Around the mouth of a small acetone tank goes a rim that the lid seals against. The tank is a 304 tube, 170 mm outside with a 1.9 mm wall, and its end stands 0.5 mm below the lid's flat underside. An EPDM O-ring, 170 × 4 mm, lies round the tube's end. Four M10 bolts stand on a radius of 111 mm and pull the lid down; their lug plates are cut to reach the rim's underside and are welded to it. The tank works at 1 bar and its relief valve opens at 1.3 bar. The lid must close metal to metal. One is needed per machine, 100 a year.

Welded to a 304 tube and wetted by acetone, the rim is 304 too. It is a ring cut from plate and turned on both sides, since the sealing face must be flat.

The bore is 170.3 mm, which slips over the tube. The outside is 208 mm, so the M10 bolts clear it by 2 mm.

The seal's seat is a step rather than a groove: 181 mm across and 3.2 mm deep at the bore. The tube's end forms its inner wall, which saves cutting a narrow groove. A 4 mm cord is squeezed by 0.8 mm, a fifth. The seat is 5.5 × 3.2 = 17.6 mm² against 12.6 mm² of cord, so the rubber has room to spread and the lid lands on steel.

At 1.3 bar the lid lifts with 0.13 × π/4 × 181² = 3.3 kN. The ring is 11 mm thick, which leaves 7.8 mm under the seat.

The model, in FreeCAD:

```python
"""Solvent rim."""

import FreeCAD as App
import Part
from FreeCAD import Vector

SOLVENT_TANK = (170, 450, 64)
RIM_W = 19
RIM_T = 11
RIM_CORD = 4


def tank_rim(d, *_):
    bore, groove, edge, deep = d / 2 + 0.15, d / 2 + 5.5, d / 2 + RIM_W, 0.8 * RIM_CORD
    rim = Part.makeCylinder(edge, RIM_T, Vector(0, 0, -RIM_T))
    rim = rim.cut(Part.makeCylinder(bore, RIM_T + 2, Vector(0, 0, -RIM_T - 1)))
    return rim.cut(Part.makeCylinder(groove, deep + 1, Vector(0, 0, -deep)))


result = tank_rim(*SOLVENT_TANK)
Part.show(result)
```
